- Carries a robot's arm and turns it from a servo in the chest.
- Datum: face of the servo's horn; z outward along the shaft.
- Horn: 6 mm pilot; two hardened 4 mm pins, 5 long, at x ±8; four M3 threads on a 16 circle at 45 degrees, 3.7 deep.
- Two 25 x 37 x 7 bearings, 6 mm apart, from z 3.6 to 23.6, held by a 1.2 mm circlip on the servo's side.
- Housing: ends at z 27 in a 3 mm lip with a 34 mm bore, which leaves the outer rings 0.4 mm of end float. The body shell's inside is at about z 46, with a 34 mm hole.
- Arm bracket: seats at z 69; 26 mm pilot; 4.5 mm holes at x ±14, y ±10.
- The arm's 5.2 mm lead, with an 11 x 7 plug, enters between housing and shell and leaves at the arm's end. Push-in nylon bushes, for a 14 mm hole in the side and a 22 mm one at the end, keep it off the edges; the side one is slit, and goes in after the plug.
- Torque: 5 N m rated, 10 peak, 30 if a guest leans on the arm. Travel 190 degrees.
- Dry, indoors. 80 a year.

Torque comes in at one end and a cable has to leave at the other, so the shaft is nearly solid first and hollow after. It's turned from 6061-T6 bar, which keeps the bearing seats and the bracket's pilot true.

The first 27 mm are a floor that backs both bearings. Four M3 x 30 screws pass through it and clamp the horn. At 1.8 kN each and a friction of 0.15, on an 8 mm radius, they carry 8.6 N m. Beyond that the pins work: 10 N m / 16 mm = 625 N each, or 50 MPa, and 150 MPa at 30 N m.

From there a 22 mm bore leaves 3 mm of wall in the 28 mm shaft. A 14 mm side window at z 38 lets the plug through; its diagonal is 13 mm.

The 44 mm flange is 6 thick, tapped M4 for the bracket, with a 2 mm high spigot for the pilot.

The part in CadQuery (millimetres):

```python
"""Joint shaft."""

import math
import cadquery as cq

CLEAR = {3: 3.4, 4: 4.5, 5: 5.5, 6: 6.6, 8: 9}  # clearance holes
LEAD = 0.5
TIGHT = 0.01
PIN_PLAY = 0.03


def grid(dx, dy):
    return [(x, y) for x in (-dx, dx) for y in (-dy, dy)]


def circle_of(count, diameter, start=0):
    return [(diameter / 2 * math.cos(a), diameter / 2 * math.sin(a)) for a in (math.radians(start + 360 * k / count) for k in range(count))]


HORN_PILOT = 6
HORN_HOLES = circle_of(4, 16, 45)
HORN_PINS = [(-8, 0), (8, 0)]
HORN_PIN_D = 4
JOINT_BEARING, BEARING_GAP = (25, 37, 7), 6  # 6805
SHAFT_STICK, SHAFT_L, SHAFT_D, SHAFT_BORE, SHAFT_FLOOR = 4, 69, 28, 22, 27
END_FLOAT = 0.4
SHAFT_SHOULDER = SHAFT_STICK + 2 * JOINT_BEARING[2] + BEARING_GAP
SHAFT_FLANGE_D, SHAFT_FLANGE_T, SHAFT_SPIGOT_D, SHAFT_WINDOW_D, SHAFT_WINDOW_Z = 44, 6, 26, 14, 38
CIRCLIP_GROOVE = 23.9
CIRCLIP_SLOT = 1.3
YOKE_HOLES = grid(14, 10)


def holes(points, d, z0, z1):
    """Holes along z, as a tool to cut with."""
    return cq.Workplane("XY", origin=(0, 0, z0)).pushPoints(points).circle(d / 2).extrude(z1 - z0)


def hollow_shaft(length, end, back=0):
    """The shaft's body: circlip groove, bearing seat, flange and cable way. end is the section from the cable way's floor round to the groove; back is how far the bearings sit from the housing's lip."""
    seat, flange, spigot = (JOINT_BEARING[0] + TIGHT) / 2, length - SHAFT_FLANGE_T, SHAFT_SPIGOT_D / 2 - 0.02
    groove, start, shoulder = SHAFT_STICK - CIRCLIP_SLOT - back, SHAFT_STICK - back, SHAFT_SHOULDER - back
    return (
        cq.Workplane("XZ")
        .polyline([
            *end, (end[-1][0], groove), (CIRCLIP_GROOVE / 2, groove), (CIRCLIP_GROOVE / 2, start), (seat, start),
            (seat, shoulder), (SHAFT_D / 2, shoulder), (SHAFT_D / 2, flange),
            (SHAFT_FLANGE_D / 2, flange), (SHAFT_FLANGE_D / 2, length), (spigot, length),
            (spigot, length + 2 - LEAD), (spigot - LEAD, length + 2),
            (SHAFT_BORE / 2, length + 2), (SHAFT_BORE / 2, SHAFT_FLOOR),
        ])
        .close()
        .revolve(360, (0, 0), (0, 1))
        .cut(holes(YOKE_HOLES, 4, flange, length))
    )


seat, bore = (JOINT_BEARING[0] + TIGHT) / 2, HORN_PILOT / 2
window = cq.Workplane("XZ", origin=(0, 0, SHAFT_WINDOW_Z)).circle(SHAFT_WINDOW_D / 2).extrude(SHAFT_D)
shaft = (
    hollow_shaft(SHAFT_L, [(bore, SHAFT_FLOOR), (bore, 0), (seat - LEAD, 0), (seat, LEAD)], END_FLOAT)
    .cut(holes(HORN_PINS, HORN_PIN_D + PIN_PLAY, 0, SHAFT_FLOOR))
    .cut(holes(HORN_HOLES, CLEAR[3], 0, SHAFT_FLOOR))
    .cut(window)
)

result = shaft
```
